This part closes one end of a sweeping roller's carriage. The same part serves both ends; one of them carries the motor. Coordinates are y rearward and z up, from the floor under the drive axle, carriage raised.

- Roller bearing housing: 44 mm diameter at (122, 146), four M4 screws on a 58 mm circle at 45°. A flange turns 3 mm inboard of the part.
- Motor at (6.2, 261.8): 38.1 mm pilot, four M4 screws on a 47.14 mm square turned 45°. The belt to the roller needs 4 mm of adjustment. Peak pull 118 N.
- Hood sheet meets the inner face along (10, 138), (10, 200), (85, 268), (227, 305.5); a rear wall at y = 226 to 228.3, z = 88 to 228.
- Rubber flap outside: M4 screws at z = 98, y = 28, 52, 192, 216.
- Belt guard, at the motor end only: 1.9 mm steel sheet, 16 mm high, welded on edge to the outer face round both pulleys. Its outermost corners lie near (5, 305) and (-37, 263).
- A 24 mm axle nut at (0, 100) must pass the front edge.
- The carriage sinks up to 68 mm; keep steel 20 mm off the floor.
- 3,000 a year.

Everything meets this plate on its two faces, so it is a flat laser-cut blank of 3.04 mm mild steel, welded to the hood and rear wall, and at the motor end to the belt guard, and then powder-coated. Having no bends, it fits either end without a mirrored version.

Behind the bearing housing, even a clinch nut 2 mm high would leave the turning flange only 1 mm. The housing's four holes are therefore tapped M4 in the sheet, which gives 3.04 / 0.7 = 4.3 threads. The flap's screws have room behind them and get 5.4 mm holes for clinch nuts.

The motor's pilot and screw holes are slots, 4 mm between centres along the line to the roller, and so tension the belt. The outline bulges forward and up to hold the outer motor screws and the corners of the belt guard.

The lower edge lies at z = 88, which leaves 20 mm at the lowest position. Below z = 114 the front edge steps back to y = 16, because the nut's corners reach almost 14.

CAD program (FreeCAD, mm):

```python
"""Cheek."""

import math
import FreeCAD as App
import Part
from FreeCAD import Vector

SIDES = (-1, 1)  # the robot's right and left
CLEAR = {2.5: 2.9, 3: 3.4, 4: 4.5, 5: 5.5, 6: 6.6, 8: 9}  # clearance holes; a hole of the thread's own size is tapped
CLINCH = {4: (5.4, 7.9), 5: (6.4, 8.7)}  # self-clinching nuts: hole and body


def grid(wide, long):
    return [(s * wide / 2, k * long / 2) for k in SIDES for s in SIDES]


def circle(diameter, count, start=0):
    turns = [math.radians(start + 360 * k / count) for k in range(count)]
    return [(diameter / 2 * math.cos(t), diameter / 2 * math.sin(t)) for t in turns]


def outline(points, radius=0):
    """A polygon with rounded corners; a third number is that corner's own radius."""
    corners = [Vector(0, p[0], p[1]) for p in points]
    arcs, ends = [], []
    for i, p in enumerate(points):
        at = corners[i]
        corner = p[2] if len(p) > 2 else radius
        if not corner:
            arcs.append(None)
            ends.append((at, at))
            continue
        back = (corners[i - 1] - at).normalize()
        ahead = (corners[(i + 1) % len(corners)] - at).normalize()
        half = back.getAngle(ahead) / 2
        reach = corner / math.tan(half)
        start, end = at + back * reach, at + ahead * reach
        middle = at + (back + ahead).normalize() * (corner / math.sin(half) - corner)
        arcs.append(Part.Arc(start, middle, end).toShape())
        ends.append((start, end))
    edges = []
    for i, arc in enumerate(arcs):
        if arc:
            edges.append(arc)
        edges.append(Part.LineSegment(ends[i][1], ends[(i + 1) % len(ends)][0]).toShape())
    return Part.Face(Part.Wire(edges))


def holes(points, diameter):
    """Round holes through the sheet."""
    return [Part.makeCylinder(diameter / 2, SHEET, Vector(0, y, z), Vector(1, 0, 0)) for y, z in points]


def slot(centre, length, diameter):
    """A slot through the sheet along the belt; the length is between the centres of its ends."""
    along, across = BELT_WAY * (length / 2), BELT_ACROSS * (diameter / 2)
    tip = BELT_WAY * (length / 2 + diameter / 2)
    a, b = centre - along - across, centre + along - across
    c, d = centre + along + across, centre - along + across
    edges = [
        Part.LineSegment(a, b).toShape(),
        Part.Arc(b, centre + tip, c).toShape(),
        Part.LineSegment(c, d).toShape(),
        Part.Arc(d, centre - tip, a).toShape(),
    ]
    return Part.Face(Part.Wire(edges)).extrude(Vector(SHEET, 0, 0))


def solve(rising, value, low, high):
    """Where a rising function has this value."""
    for _ in range(40):
        middle = (low + high) / 2
        low, high = (middle, high) if rising(middle) < value else (low, middle)
    return low


WHEEL_R = 100
SHEET = 3.04
ROLLER_Y = 122
ROLLER_Z = 146
HOUSING_D = 44
HOUSING_SCREWS = circle(58, 4, 45)
BELT_PITCH = 5
BELT_TEETH = 105
MOTOR_TEETH = 16
ROLLER_TEETH = 60
BELT_SLANT = 135
MOTOR_PULLEY_R, ROLLER_PULLEY_R = (teeth * BELT_PITCH / (2 * math.pi) for teeth in (MOTOR_TEETH, ROLLER_TEETH))


def belt_length(centres):
    spread = math.asin((ROLLER_PULLEY_R - MOTOR_PULLEY_R) / centres)
    return 2 * centres * math.cos(spread) + ROLLER_PULLEY_R * (math.pi + 2 * spread) + MOTOR_PULLEY_R * (math.pi - 2 * spread)


BELT_CENTRES = solve(belt_length, BELT_TEETH * BELT_PITCH, 100, 300)
BELT_WAY = Vector(0, math.cos(math.radians(BELT_SLANT)), math.sin(math.radians(BELT_SLANT)))  # runs from the roller to the motor
BELT_ACROSS = Vector(1, 0, 0).cross(BELT_WAY)
MOTOR_AT = Vector(0, ROLLER_Y, ROLLER_Z) + BELT_WAY * BELT_CENTRES
MOTOR_PILOT = 38.1
MOTOR_SCREWS = grid(47.14, 47.14)
HOOD_T, HOOD_LINE = 2.28, [(227, 305.5), (85, 268), (10, 200), (10, 138)]  # its roof rises at 15 degrees and throws straight to the hopper's rear wall
BACK_WALL = (226, 88, 228)  # y, from and to; the throat over it is 72
CHEEK_FOOT, CHEEK_REAR = BACK_WALL[1], BACK_WALL[0] + HOOD_T  # the steel stays 40 over the floor with new bristles, and 20 with worn ones
FLAP_Z = 98
SIDE_STRIPS = (-82, 82)
SIDE_STRIP_SCREWS = (-12, 12)
SIDE_FLAP_SCREWS = [x + u for x in SIDE_STRIPS for u in SIDE_STRIP_SCREWS]


def make_cheek():
    front = HOOD_LINE[-1][0]
    notch = [(front, WHEEL_R + 24), (front + 6, WHEEL_R + 14), (front + 6, CHEEK_FOOT, 3)]  # the axle's nut goes on past it
    face = outline([*notch, (CHEEK_REAR, CHEEK_FOOT, 3), (CHEEK_REAR, 308, 2), (60, 296, 20), (0, 308, 14), (-44, 272, 14), (-36, 245, 14), (front, 190, 20)])
    cheek = face.extrude(Vector(SHEET, 0, 0))
    cuts = holes([(ROLLER_Y, ROLLER_Z)], HOUSING_D + 0.2)
    cuts += holes([(ROLLER_Y + u, ROLLER_Z + v) for u, v in HOUSING_SCREWS], 4)  # tapped, as the drive insert turns close behind the cheek
    cuts += holes([(ROLLER_Y + u, FLAP_Z) for u in SIDE_FLAP_SCREWS], CLINCH[4][0])
    # slots that tension the belt
    cuts.append(slot(MOTOR_AT, 4, MOTOR_PILOT + 0.3))
    cuts += [slot(MOTOR_AT + BELT_WAY * u + BELT_ACROSS * v, 4, CLEAR[4]) for u, v in MOTOR_SCREWS]
    return cheek.cut(cuts)


result = make_cheek()
Part.show(result)
```
